An unmanned survey boat must show up in another boat's lamp from either side, and this marker does that on each of its two straight side tubes. The tube is 312 mm in diameter. Measured round it from the crown toward the outboard side, the room runs from an oarlock's flange at 49 degrees to a seam tape's edge at 82.6 degrees; along it, from the tube's aft end to an oar clip 630 mm further forward. It lives in sun, rain and spray, and the tube is let down for storage. Forty are needed a year.

The marker has to face sideways and bend with the tube, so it is a thin strip and not a rigid plate. Reflective film 0.5 mm thick is cut flat from the roll and glued on. A straight rectangle needs no shaped tool for forty pieces.

It is 520 mm long and spans 22 degrees of the tube: 156 × 0.384 = 60 mm wide. Its edges lie at 60 and 82 degrees from the crown, so its middle faces only 19 degrees above the horizontal, toward an approaching lamp.

The lower edge stops just under 2 mm short of the seam tape. The strip therefore lies on one smooth surface, with no step to lift its edge.

The model, in CadQuery:

```python
"""Reflector, bent as it lies on the tube. z runs forward along the tube's axis from the strip's aft end, 35 mm forward of the tube's own;
x points from that axis to one long edge of the strip, not to the crown."""

import cadquery as cq

TUBE_R = 156
STRIP_L = 520
STRIP_ANGLES = (60, 82)
STRIP_T = 0.5

result = (
    cq.Workplane("XZ")
    .moveTo(TUBE_R, 0)
    .rect(STRIP_T, STRIP_L, centered=False)
    .revolve(STRIP_ANGLES[1] - STRIP_ANGLES[0], (0, 0, 0), (0, 1, 0))
)
```
